If the limit switch of a couch lift fails, the lifting table must land on something solid. There are two landing points; design the post for one.

Take the top of the steel base as zero. At its lowest the table's underside is at 343 mm. The post stands 100 to one side of the lift's centre line. Sideways it has the space from 70, where an opening in the table ends, to 150, where a link runs; cables that move with the link take up the space from 124 on. Lengthwise, parts of the lift move up to 79 behind and start 51 in front of the post's centre. Weight and motor together press with 20 kN, and if the table tilts one post may get all of it. This should hardly ever happen. 300 a year.

The part is a short column, so it is a piece of round bar, 338 long, standing upright on the base.

With 20 kN on one post a 35 mm bar has 21 MPa. Buckling matters more, since the top is free: 35 mm, which is too stocky for Euler's formula, gives about 250 kN by Johnson's, twelve times the load. A 20 mm bar would come down to 35 kN, too little for a table that may land askew. At 35 the post reaches from 82 to 118 sideways, so it meets solid table and keeps 32 from the link and 6 from the cables.

S355 bar is sawn to length with square ends. The lower one is welded to the base and the upper one takes the table. There is no pad or adjusting screw: the height only has to catch a failure, and a plain post cannot work loose. A post of 343 would leave no gap under the lowered table, which would touch it at every full descent. So the post is 5 shorter, 338, and the limit switch can halt the table first.

The part in FreeCAD (millimetres):

```python
"""Lift stop. The lift table comes down on it if the limit switch fails."""

import FreeCAD as App
import Part
from FreeCAD import Vector

CRANK_Z = (15, 100)
TOP_Z = 1088
LIFT_RANGE = (650, 1750)
LIFT_STOP = (100, 400, 35)
LIFT_TABLE_Z = (816, 836)
STOP_GAP = 5  # under the lowered table, so that the limit switch halts it first

BASE_TOP = CRANK_Z[0] + 20
LIFT_SPAN = [z - TOP_Z for z in LIFT_RANGE]

result = Part.makeCylinder(LIFT_STOP[2] / 2, LIFT_TABLE_Z[0] + LIFT_SPAN[0] - BASE_TOP - STOP_GAP)
Part.show(result)
```
